Three keys, for up, preset and down, set the volume of a hand pipette. This part is what the finger touches. The datum lies 0.5 mm above the middle of the pocket's mouth in the pipette's base.
- The pocket is an oval of 46 by 17 mm, with a floor 4.3 mm below the datum and 1.4 mm thick. Its face leans back by 13°, while its sides run level.
- Two level holes of 1.6 mm pass through the floor, 20.8 mm above and 20 mm below the point squarely behind the datum.
- A circuit board, 38 by 12 mm, lies on the floor, centred on the same point. It carries switches at the middle and 14 mm above and below.
- The switches' tops lie 1.5 to 1.6 mm below the datum. Each needs 2 N and moves 0.25 mm.
- The user should know the keys by touch.
- Splashes must not reach the switches, and the face is wiped with 70% ethanol or 10% bleach.
- Make 20,000 a year, for rooms of 15 to 35 °C.

Separate keys would leave gaps for splashes, so one silicone skin covers all three switches. It is compression moulded. The skin is 1 mm thick and soft enough to bend by the 0.25 mm that a switch needs.

The rim is 0.1 mm larger all round than the pocket, so it presses against the pocket's wall. Inside, the hollow is 43.6 by 14.6 mm and clears the board.

A 3 mm post under each key ends 1.5 mm below the datum. It just meets the highest switch and leaves 0.1 mm over the lowest, so no switch is held down.

The keys stand 0.5 mm proud. The middle one is 12.4 by 14 mm, the outer two 8 by 10 mm. A ring and two arrows, 0.3 mm deep, tell the finger which is which.

Two tails hold the pad. Each has a barb 2.1 mm across that grips behind its 1.6 mm hole. A thinner leader beyond the barb is pulled from inside to bring it through.

Both leaders end 11 mm from the tail's root, so 3.5 mm shows inside when the barb meets the hole. An upper leader 3.4 mm shorter would clear the pump untrimmed, but it would run only 1 mm beyond the barb. The floor is 1.4 mm thick, so only 0.1 mm would show, too little to pull. Once the barb is through, trim the upper leader to 2.5 mm behind the floor, because the pump passes 2.9 mm behind it as the base goes on.

CAD program (CadQuery, mm):

```python
"""Keypad, placed as in the pipette: z is up, x runs level from the face inward, and the brief's datum is at KEYPAD_AT."""

import math
import cadquery as cq

KEYPAD_AT, KEYPAD_LEAN, KEYPAD_L, KEYPAD_W, KEYPAD_CROWN = (-33.2, 0, 40), 13, 46, 17, 26
KEY_PITCH = 14
KEY_POCKET = 4.3
KEY_BOARD_T = 0.8
KEY_SWITCH_H = 1.9
KEY_TAILS, KEY_TAIL_D, KEY_BARB, KEY_LEADERS = (20, -20.8), 1.6, 5.3, (11, 11)  # barbed tails that hold the keypad, pulled through by their leaders; the upper one is then trimmed
KEY_GLUE = 0.1  # room for the glue under the key board
LEAN = math.radians(KEYPAD_LEAN)
KEYS = cq.Plane(KEYPAD_AT, xDir=(0, -1, 0), normal=(-math.cos(LEAN), 0, math.sin(LEAN)))


def keypad_oval(grow, deep):
    """The keypad's outline, which runs along x as its pocket is drawn, down to a depth under its crown."""
    outline = (
        cq.Workplane(KEYS)
        .workplane(offset=-deep)
        .moveTo(0, deep * math.tan(LEAN) - 0.5)
        .ellipse(KEYPAD_W / 2 + grow, KEYPAD_L / 2 + grow)
    )
    face = cq.Face.makeFromWires(outline.val())
    return cq.Workplane(obj=cq.Solid.extrudeLinear(face, cq.Vector(-(deep + 2), 0, 0)))


def crown(lift):
    start = KEYS.toWorldCoords((0, -30, -KEYPAD_CROWN))
    return cq.Workplane(cq.Plane(start, xDir=KEYS.xDir, normal=KEYS.yDir)).circle(KEYPAD_CROWN + lift).extrude(60)


def key_arc(a, b, y, start, end):
    """Part of a key's ellipse, between two angles clockwise from its top."""
    return cq.Edge.makeEllipse(
        b, a, pnt=cq.Vector(0, y, 0), dir=cq.Vector(0, 0, -1), xdir=cq.Vector(0, 1, 0), angle1=start, angle2=end
    )


def key_fillet(a, b, half_width, radius):
    """Where the fillet between a key and the link meets the key (angle, x, y), and the y where it meets the link."""
    low, high = 0, math.pi / 2
    for _ in range(60):
        t = (low + high) / 2
        x, y = a * math.sin(t), b * math.cos(t)
        nx, ny = b * math.sin(t), a * math.cos(t)
        size = math.hypot(nx, ny)
        if x + radius * nx / size < half_width + radius:
            low = t
        else:
            high = t
    return math.degrees(t), x, y, y + radius * ny / size


pad = keypad_oval(0.1, KEY_POCKET).intersect(crown(0))

# the three keys, in a raised chain
link = 4.6 / 2
mid_angle, mid_x, mid_y, mid_link = key_fillet(6.2, 7, link, 1.5)
end_angle, end_x, end_y, end_link = key_fillet(4, 5, link, 1.5)
edges = [
    key_arc(4, 5, KEY_PITCH, 0, 180 - end_angle),
    key_arc(6.2, 7, 0, mid_angle, 180 - mid_angle),
    key_arc(4, 5, -KEY_PITCH, end_angle, 360 - end_angle),
    key_arc(6.2, 7, 0, 180 + mid_angle, 360 - mid_angle),
    key_arc(4, 5, KEY_PITCH, 180 + end_angle, 360),
]
for sx in (1, -1):
    for sy in (1, -1):
        inner = cq.Vector(sx * link, sy * mid_link, 0)
        outer = cq.Vector(sx * link, sy * (KEY_PITCH - end_link), 0)
        edges += [
            cq.Edge.makeTangentArc(inner, cq.Vector(0, -sy, 0), cq.Vector(sx * mid_x, sy * mid_y, 0)),
            cq.Edge.makeLine(inner, outer),
            cq.Edge.makeTangentArc(outer, cq.Vector(0, sy, 0), cq.Vector(sx * end_x, sy * (KEY_PITCH - end_y), 0)),
        ]
chain = cq.Sketch().face(cq.Wire.assembleEdges(edges))
keys = cq.Workplane(KEYS).workplane(offset=-1.5).placeSketch(chain).extrude(3)
pad = pad.union(keys.intersect(crown(0.5)))

# ring and arrows, felt by the finger
marks = cq.Workplane(KEYS).workplane(offset=-1.5).ellipse(4.8, 5.7).ellipse(3.7, 4.5)
for side in (1, -1):
    arrow = [(0, 2.6), (-2.2, -2), (0, -0.8), (2.2, -2)]
    marks = marks.polyline([(side * x, side * (KEY_PITCH + y)) for x, y in arrow]).close()
pad = pad.cut(marks.extrude(3).cut(crown(0.2)))

pad = pad.cut(keypad_oval(-1.2, KEY_POCKET + 0.1).intersect(crown(-1)))

pusher = KEY_GLUE + KEY_BOARD_T + KEY_SWITCH_H - KEY_POCKET
pushers = (
    cq.Workplane(KEYS)
    .workplane(offset=pusher)
    .pushPoints([(0, k * KEY_PITCH) for k in (-1, 0, 1)])
    .circle(1.5)
    .extrude(-0.8 - pusher)
)
pad = pad.union(pushers)

r = KEY_TAIL_D / 2
for y, end in zip(KEY_TAILS, KEY_LEADERS):
    tail = (
        cq.Workplane("XY", origin=KEYS.toWorldCoords((0, y, -0.8)).toTuple())
        .polyline([
            (0, 0),
            (0, r),
            (KEY_BARB, r),
            (KEY_BARB, r + 0.25),
            (KEY_BARB + 1.3, 0.6),
            (end, 0.6),
            (end, 0),
        ])
        .close()
        .revolve(360, (0, 0), (1, 0))
    )
    pad = pad.union(tail)

result = pad
```
